The lid of a micro servo closes the gear room, holds the upper bearings and carries the whole servo in its frame. Origin at the case's centre, Z from the servo's underside, in mm.

Below, at Z 17.7, is a 23×12 case with four corner pegs, 17.76×10.56 over all and 2.2 high. Two stop posts, one along each long wall from X −4.9 to −1.5 and 10.5 over all across Y, rise to Z 19.7. Four 1.2 screws on 20.4×9.4 come up to Z 22.5.

Bushes on Y 0, within 0.02, each knurled and 0.025 larger in diameter than given here, for a press fit: 6.6×2.5 at X −5.85 and 4.2×1.55 at X 0.30, both from Z 23.7; 2.6×1.3 at X 5.90 from Z 19.95. At stall the first takes 344 N sideways, the second 230 N. Gears up to 9.5 across turn below them. A 5 mm shaft leaves through the first; its horn needs the space above Z 27.

The frame lies on Z 20.7: opening 23.5×12.5, lower edges chamfered 0.5, M2 screws on 28×7. A 9.7×7.3 label goes on top. Dry, dusty use; 30,000 a year.

I mould the lid in PA6-GF30 with a straight pull, parted under the mounting tabs. The three bush seats and the rebate for the pegs are then cut in one set-up, which holds the 0.02 mm.

The two most heavily loaded bushes share one thick pad under the ceiling. Between its chamfers the larger is held over 2.2 mm, so the plastic sees 344 / (6.6 × 2.2) = 24 MPa; round the smaller it sees 230 / (4.2 × 1.25) = 44 MPa. A boss of 8.4 mm leaves 0.9 mm round the large bush, and its 5.2 mm hole leaves a lip above it. The third bush hangs lower, in a ribbed boss that is cored from under the label to avoid a thick lump.

The tabs are 1.5 mm thick and span 32 mm. Their 2.5 mm holes give M2 screws some play. A 0.4 mm blend strengthens each root and fits inside the frame's chamfer. The case screws form their thread in 0.95 mm pilots.

The model, in FreeCAD:

```python
"""Top case. With stock: the moulding before its seats and its rebate are cut."""

import math
import FreeCAD as App
import Part
from FreeCAD import Vector

LENGTH, WIDTH, HEIGHT = 23, 12, 26
CORNER_R = 1
TOP_EDGE = 0.3
SEAM_EDGE = 0.08
UPPER_SEAM = 17.7
DRAFT = 0.5
WALL = 0.8
CEILING = 24.95
LEAD_IN = 0.2
INSIDE_R = 0.3
ROOM_R = 0.45
REBATE, REBATE_R, REBATE_DEPTH = (17.8, 10.6), 0.5, 2.3
TAB_SPAN, TAB_Z, TAB_T, TAB_R, TAB_ROOT = 32, 19.2, 1.5, 2, 0.4
TAB_HOLE, TAB_PITCH = 2.5, (28, 7)
SLOT_W, SLOT_END = 2.2, 12.6
BOSS_D, BOSS_H, BOSS_TOP_D, BOSS_RIM, BOSS_ROOT, BOSS_HOLE = 8.4, 1, 7, 0.55, 0.25, 5.2
SCALLOPS, SCALLOP_D, SCALLOP_AT, SCALLOP_DEPTH = 6, 2, 4.35, 0.25
LABEL_X = 4.9
LABEL_L = 9.7
LABEL_W = 7.3
LABEL_R = 0.8
RECESS_DEPTH, RECESS_MARGIN = 0.25, 0.2
SCREW_PITCH = (20.4, 9.4)
SCREW_CLEAR = 1.3
SCREW_PILOT = 0.95
PILOT_DEPTH = 5.6
COLUMN_R = 1.4
MESHES = [(0.15, 9, 61), (0.2, 12, 44), (0.2, 10, 46), (0.3, 11, 30)]
CENTRES = [module * (pinion + wheel) / 2 for module, pinion, wheel in MESHES]
OUT_X = -5.85
MID_X = OUT_X + CENTRES[3]
FAR_X = MID_X + CENTRES[2]
WHEEL_FACE = (0.6, 0.8, 2.2, 3.6)
PINION_FACE = (1.2, 1.85, 2.55, 3.9)
LID_BUSH = (4.2, 1.55)
FAR_BUSH = (2.6, 1.3)
OUTPUT_BUSH = (6.6, 2.5)
BUSH_EDGE = 0.1
BUSH_PROUD = 0.1
SHIM, SHIM_PLAY = (1.55, 2, 0.1), 0.05  # bore, outside and thickness
END_PLAY = 0.1
SHIM_GAP = 0.1
DECK_Z = 14.8
GEAR1_Z = DECK_Z + BUSH_PROUD
SHIM_Z = GEAR1_Z + WHEEL_FACE[0] + PINION_FACE[1] + SHIM_PLAY
GEAR2_Z = SHIM_Z - SHIM_GAP - WHEEL_FACE[1]
GEAR3_Z = SHIM_Z + SHIM[2]
SEAT_Z = GEAR3_Z + WHEEL_FACE[2] + PINION_FACE[3] + END_PLAY  # underside of the output bush and the lid bush
FAR_BUSH_Z = GEAR2_Z + WHEEL_FACE[1] + PINION_FACE[2] + END_PLAY
LID_RIB, LID_RIB_Z, FAR_CORE_Z = 0.8, 22, FAR_BUSH_Z + FAR_BUSH[1] + WALL
LID_SEATS = [(x, z + length, d) for x, z, (d, length) in ((OUT_X, SEAT_Z, OUTPUT_BUSH), (MID_X, SEAT_Z, LID_BUSH), (FAR_X, FAR_BUSH_Z, FAR_BUSH))]
UP = Vector(0, 0, 1)
DIAGONAL = math.sqrt(0.5)


def lean(height):
    return height * math.tan(math.radians(DRAFT))


def grid(pitch):
    return [(sx * pitch[0] / 2, sy * pitch[1] / 2) for sx in (-1, 1) for sy in (-1, 1)]


def ring(quarter, z):
    """A closed wire from the arcs of its first quadrant, mirrored into the others and joined by lines."""
    arcs = []
    for sx, sy in ((1, 1), (-1, 1), (-1, -1), (1, -1)):
        placed = [[Vector(sx * x, sy * y, z) for x, y in arc] for arc in quarter]
        if sx * sy < 0:
            placed = [arc[::-1] for arc in reversed(placed)]
        arcs += placed
    edges = []
    for arc, following in zip(arcs, arcs[1:] + arcs[:1]):
        edges += [Part.Arc(*arc).toShape(), Part.makeLine(arc[2], following[0])]
    return Part.Wire(edges)


def rounded_rectangle(length, width, radius, z):
    x, y = length / 2 - radius, width / 2 - radius
    corner = [(x + radius, y), (x + radius * DIAGONAL, y + radius * DIAGONAL), (x, y + radius)]
    return Part.Face(ring([corner], z))


def drafted(length, width, radius):
    """A rounded block from the tabs' underside to the top, with drafted sides and conical corners."""
    height = HEIGHT - TAB_Z
    inset = lean(height)
    x, y = length / 2 - radius, width / 2 - radius
    along = [Vector(-x, -width / 2, TAB_Z), Vector(-x, width / 2, TAB_Z), Vector(-x, width / 2 - inset, HEIGHT), Vector(-x, inset - width / 2, HEIGHT)]
    across = [Vector(-length / 2, -y, TAB_Z), Vector(length / 2, -y, TAB_Z), Vector(length / 2 - inset, -y, HEIGHT), Vector(inset - length / 2, -y, HEIGHT)]
    block = Part.Face(Part.makePolygon(along + along[:1])).extrude(Vector(2 * x, 0, 0))
    pieces = [Part.Face(Part.makePolygon(across + across[:1])).extrude(Vector(0, 2 * y, 0))]
    for sx, sy, turn in ((1, 1, 0), (-1, 1, 90), (-1, -1, 180), (1, -1, 270)):
        centre = Vector(sx * x, sy * y, TAB_Z)
        pieces.append(Part.makeCone(radius, radius - inset, height, centre, UP, 90).rotated(centre, UP, turn))
    return block.fuse(pieces).removeSplitter()


def room(z, inset=0.0):
    """The case's inside in plan: within the walls, less the four screw columns."""
    half_l, half_w, radius = LENGTH / 2 - WALL - inset, WIDTH / 2 - WALL - inset, COLUMN_R + inset
    corner = ROOM_R - inset
    x, y = SCREW_PITCH[0] / 2, SCREW_PITCH[1] / 2
    bend = corner * (1 - DIAGONAL)
    return ring([
        [(half_l, y - radius - corner), (half_l - bend, y - radius - bend), (half_l - corner, y - radius)],
        [(x, y - radius), (x - radius * DIAGONAL, y - radius * DIAGONAL), (x - radius, y)],
        [(x - radius, half_w - corner), (x - radius - bend, half_w - bend), (x - radius - corner, half_w)],
    ], z)


def hollow(mouth, floor):
    """The room between two heights, drafted from its mouth and rounded at its floor."""
    space = Part.makeLoft([room(z, lean(abs(z - mouth))) for z in (mouth, floor)], True, True)
    return space.makeFillet(INSIDE_R, [e for e in space.Edges if abs(e.CenterOfMass.z - floor) < 0.01])


stock = 0.0

tab_top, pad_z, far_boss_z = TAB_Z + TAB_T, SEAT_Z + BUSH_PROUD, FAR_BUSH_Z + BUSH_PROUD
case = drafted(LENGTH, WIDTH, CORNER_R)
case = case.makeChamfer(TOP_EDGE, [e for e in case.Edges if e.CenterOfMass.z > HEIGHT - 0.01])

# forked tabs, blended in along their roots and flush with the sides
tabs = Part.makeBox(TAB_SPAN + 2, WIDTH + 2, TAB_T, Vector(-TAB_SPAN / 2 - 1, -WIDTH / 2 - 1, TAB_Z))
case = case.fuse(tabs).removeSplitter()
roots = []
for e in case.Edges:
    c = e.CenterOfMass
    if abs(c.z - tab_top) < 0.01 and abs(c.x) < LENGTH / 2 and abs(c.y) < WIDTH / 2:
        roots.append(e)
case = case.makeFillet(TAB_ROOT, roots)
case = case.common(drafted(TAB_SPAN, WIDTH, TAB_R)).removeSplitter()
outline = rounded_rectangle(LENGTH, WIDTH, CORNER_R, TAB_Z)
case = case.fuse(outline.extrude(Vector(0, 0, UPPER_SEAM - TAB_Z))).removeSplitter()
case = case.makeChamfer(SEAM_EDGE, [e for e in case.Edges if e.CenterOfMass.z < UPPER_SEAM + 0.01])
for x, y in grid(TAB_PITCH):
    case = case.cut(Part.makeCylinder(TAB_HOLE / 2, TAB_T, Vector(x, y, TAB_Z)))
slot_x, slot_out = SLOT_END + SLOT_W / 2, TAB_SPAN - SLOT_END
slot_sides = Part.makePolygon([
    Vector(slot_x, -SLOT_W / 2, TAB_Z),
    Vector(slot_out, -SLOT_W / 2, TAB_Z),
    Vector(slot_out, SLOT_W / 2, TAB_Z),
    Vector(slot_x, SLOT_W / 2, TAB_Z),
])
slot_end = Part.Arc(Vector(slot_x, SLOT_W / 2, TAB_Z), Vector(SLOT_END, 0, TAB_Z), Vector(slot_x, -SLOT_W / 2, TAB_Z)).toShape()
slot = Part.Face(Part.Wire(slot_sides.Edges + [slot_end])).extrude(Vector(0, 0, TAB_T))
for turn in (0, 180):
    case = case.cut(slot.rotated(Vector(0, 0, 0), UP, turn))

# scalloped boss and label recess
boss_points = [
    Vector(OUT_X + r, 0, HEIGHT + z)
    for r, z in (
        (BOSS_D / 2, BOSS_ROOT),
        (BOSS_D / 2, BOSS_RIM),
        (BOSS_TOP_D / 2, BOSS_H),
        (0, BOSS_H),
        (0, -WALL),
        (BOSS_D / 2 + 2 * BOSS_ROOT, -WALL),
        (BOSS_D / 2 + 2 * BOSS_ROOT, 0),
        (BOSS_D / 2 + BOSS_ROOT, 0),
    )
]
root_bend = BOSS_ROOT * (1 - DIAGONAL)
boss_root = Part.Arc(boss_points[-1], Vector(OUT_X + BOSS_D / 2 + root_bend, 0, HEIGHT + root_bend), boss_points[0]).toShape()
boss = Part.Face(Part.Wire(Part.makePolygon(boss_points).Edges + [boss_root]))
case = case.fuse(boss.revolve(Vector(OUT_X, 0, 0), UP, 360)).removeSplitter()
scallop = Part.makeCylinder(SCALLOP_D / 2, SCALLOP_DEPTH, Vector(OUT_X + SCALLOP_AT, 0, HEIGHT + BOSS_H - SCALLOP_DEPTH))
for i in range(SCALLOPS):
    case = case.cut(scallop.rotated(Vector(OUT_X, 0, 0), UP, (2 * i + 1) * 180 / SCALLOPS))
label = rounded_rectangle(LABEL_L + 2 * RECESS_MARGIN, LABEL_W + 2 * RECESS_MARGIN, LABEL_R + RECESS_MARGIN, HEIGHT)
case = case.cut(label.translated(Vector(LABEL_X, 0, 0)).extrude(Vector(0, 0, -RECESS_DEPTH)))

# gear room, with one pad for the output bush and the lid bush, and a ribbed boss for the far bush
case = case.cut(hollow(UPPER_SEAM, CEILING))
pad_x, pad_w, pad_h = (WALL - LENGTH) / 2, OUTPUT_BUSH[0] + 2 * WALL, CEILING - pad_z
pad = Part.makeBox(MID_X - pad_x, pad_w, pad_h, Vector(pad_x, -pad_w / 2, pad_z))
pad_end = Part.makeCylinder(LID_BUSH[0] / 2 + WALL, pad_h, Vector(MID_X, 0, pad_z)).rotated(Vector(MID_X, 0, 0), UP, 180)
pad_rib = Part.makeBox(2 * LID_RIB, WIDTH - WALL, pad_h, Vector(MID_X - LID_RIB, (WALL - WIDTH) / 2, pad_z))
case = case.fuse(pad.fuse([pad_end, pad_rib]).removeSplitter()).removeSplitter()
far_r, far_h = FAR_BUSH[0] / 2 + WALL, CEILING - far_boss_z
case = case.fuse(Part.makeCone(far_r, far_r + lean(far_h), far_h, Vector(FAR_X, 0, far_boss_z))).removeSplitter()
rib_h = CEILING - LID_RIB_Z
case = case.fuse(Part.makeBox(LID_RIB, WIDTH - WALL, rib_h, Vector(FAR_X - LID_RIB / 2, (WALL - WIDTH) / 2, LID_RIB_Z))).removeSplitter()
case = case.fuse(Part.makeBox(LENGTH / 2 - WALL / 2 - FAR_X, LID_RIB, rib_h, Vector(FAR_X, -LID_RIB / 2, LID_RIB_Z))).removeSplitter()
# the far boss is cored from under the label
core_h = HEIGHT - FAR_CORE_Z
case = case.cut(Part.makeCone(FAR_BUSH[0] / 2, FAR_BUSH[0] / 2 + lean(core_h), core_h, Vector(FAR_X, 0, FAR_CORE_Z)))

# seats, each with a lead-in, and the rebate for the pegs
for (x, floor, d), mouth in zip(LID_SEATS, (pad_z, pad_z, far_boss_z)):
    case = case.cut(Part.makeCylinder(d / 2 - stock, floor - stock - mouth, Vector(x, 0, mouth)))
    case = case.cut(Part.makeCone(d / 2 + BUSH_EDGE, d / 2, BUSH_EDGE, Vector(x, 0, mouth)))
case = case.cut(Part.makeCylinder(BOSS_HOLE / 2, HEIGHT + BOSS_H - SEAT_Z, Vector(OUT_X, 0, SEAT_Z)))
if not stock:
    case = case.cut(rounded_rectangle(*REBATE, REBATE_R, UPPER_SEAM).extrude(Vector(0, 0, REBATE_DEPTH)))
for x, y in grid(SCREW_PITCH):
    case = case.cut(Part.makeCylinder(SCREW_PILOT / 2, PILOT_DEPTH, Vector(x, y, UPPER_SEAM)))
    case = case.cut(Part.makeCone(SCREW_CLEAR / 2, SCREW_PILOT / 2, 2 * LEAD_IN, Vector(x, y, UPPER_SEAM)))

result = case.removeSplitter()
Part.show(result)
```
